- Sits under the 1.5 mm sheet top of a machine's side housing and takes the foot of a camera arch bolted on from above.
- Datum: the housing's inner edge (x) and the arch's middle (y).
- The housing top is 250 wide, with folds along both edges; its underside is flat from x = 4.0 to 246.0.
- The arch foot is 740 long and has M8 bolts at x = 40 and 190, y = -300, 0 and 300. Once the housing is on the machine, a spanner reaches them from below only through its side doors or from over the bed.
- Cables rise through an opening of 70 x 440, centred at x = 112, y = 0.
- A steel post, 38 x 51, stands beneath at x = 227, y = -42.5.
- Load per foot: 750 N down, and 150 N m fore and aft when someone pushes the arch.
- Two per machine, 300 a year.

Thin sheet would dish under the arch's bolts, and the camera would sway with it. A 4.76 mm S235 plate welded under the sheet spreads the load and passes it to the post. It is a flat laser-cut blank with no folds.

The plate is 241.8 x 731.8 mm, which keeps it just clear of the housing's folds and under nearly the whole arch foot. Six 10.7 mm holes line up with the bolts. M8 weld nuts (DIN 929) go on the underside, so one fitter can drive the bolts from above with nobody holding nuts inside the housing. The nuts' centring collars are 10.5 mm across, 1.5 mm too big for a plain 9 mm clearance hole, so the plate's holes are 10.7 mm; those in the sheet and the arch foot stay at 9 mm. The push of 150 N m, shared over rows 600 mm apart, is only 250 N per row.

The cable opening has 15 mm corner radii. Everything is symmetrical front to back, so one piece serves both sides of the machine.

CAD program (CadQuery, mm):

```python
"""Arch seat."""

import cadquery as cq

SKIN = 1.52
ARCH_T = 1.9
PLATE_T = 4.76
LONG_R = 2.5  # inside radius of the folds that run the length or width of the machine
WELD_NUT_HOLE = 10.7  # takes the 10.5 centring collar of an M8 weld nut, DIN 929
INNER = 1025
OUTER = 1275
ARCH_DEPTH = 740
ARCH_R = 12
FOOT_BOLTS = [(x, y) for x in (40, 190) for y in (-300, 0, 300)]
ARCH_WINDOW, ARCH_WINDOW_X = (70, 440), 112  # cable way through every plate of the arch

SHOULDER_R = LONG_R + SKIN
width = OUTER - INNER
inset = SHOULDER_R + 0.1

window = (
    cq.Workplane("XY")
    .center(ARCH_WINDOW_X, 0)
    .rect(*ARCH_WINDOW)
    .extrude(PLATE_T)
    .edges("|Z")
    .fillet(15)
)

result = (
    cq.Workplane("XY")
    .center(width / 2, 0)
    .rect(width - 2 * inset, ARCH_DEPTH - 2 * inset)
    .extrude(PLATE_T)
    .edges("|Z")
    .fillet(ARCH_R - ARCH_T)
    .cut(window)
    .faces(">Z")
    .workplane(origin=(0, 0, 0))
    .pushPoints(FOOT_BOLTS)
    .hole(WELD_NUT_HOLE)
)
```
